A cover is needed for the front of a bridge, over a running carriage. It keeps glue and fingers off the rails and belt. Datum: the plane of the uprights' front faces, at mid-span and mid-height of the bridge.

- It rests on two uprights, each 32 mm wide, with 454 mm between them. They have M3 threads at 255 mm to each side, 15 mm above and below the middle.
- The carriage plate runs 1.5 mm behind the datum plane.
- Two carriage ribs pass above and below, with their inner faces 40 mm from the middle.
- The slide on those ribs passes 24 mm in front of the plane.
- A hand pressing with 50 N at mid-span must not push the cover onto the carriage.
- 500 a year.

The cover is a beam of constant section over a 454 mm gap, so it is extruded in 6063, sawn to 518 mm to reach the outer edges of the uprights, and anodised.

It is a shallow channel, 78 mm wide and 10 mm deep with 2 mm walls. That leaves 1 mm to each carriage rib and 14 mm to the slide in front.

Pressing at mid-span decides the section. Two inner ribs, 8 mm thick, raise its stiffness to about 2800 mm⁴. On two supports, 50 N then bends it by 0.5 mm, less than the 1.5 mm available. Without the ribs it would bend by about 1.6 mm and rub.

The ribs lie on the screw lines and rest on the uprights, so tightening the M3 screws does not dent the face. The front edges have a 4 mm radius, since hands pass them.

CAD program (CadQuery, mm):

```python
"""X cover. The origin is the brief's datum; x runs along the bridge, y up and z to the front."""

import cadquery as cq

CLEAR = {3: 3.4, 4: 4.5, 5: 5.5, 6: 6.6}
BASE_W = 454
UPRIGHT_W = 32
COVER_W = 78
COVER_D = 10
COVER_T = 2
COVER_R = 4
COVER_RIB = 8
COVER_SCREWS = 30
COVER_END = 4

X_COVER_L = BASE_W + 2 * UPRIGHT_W
length = X_COVER_L

hollow = (
    cq.Workplane("XY")
    .box(length, COVER_W - 2 * COVER_T, COVER_D - COVER_T, centered=(True, True, False))
    .edges("|X and >Z")
    .fillet(COVER_R - COVER_T)
)

ribs = (
    cq.Workplane("XY")
    .rarray(1, COVER_SCREWS, 1, 2)
    .rect(length, COVER_RIB)
    .extrude(COVER_D - 1)
)

cover = (
    cq.Workplane("XY")
    .box(length, COVER_W, COVER_D, centered=(True, True, False))
    .edges("|X and >Z")
    .fillet(COVER_R)
    .cut(hollow)
    .union(ribs)
)

screws = (
    cq.Workplane("XY")
    .rarray(length - 2 * COVER_END, COVER_SCREWS, 2, 2)
    .circle(CLEAR[3] / 2)
    .extrude(COVER_D)
)

result = cover.cut(screws)
```
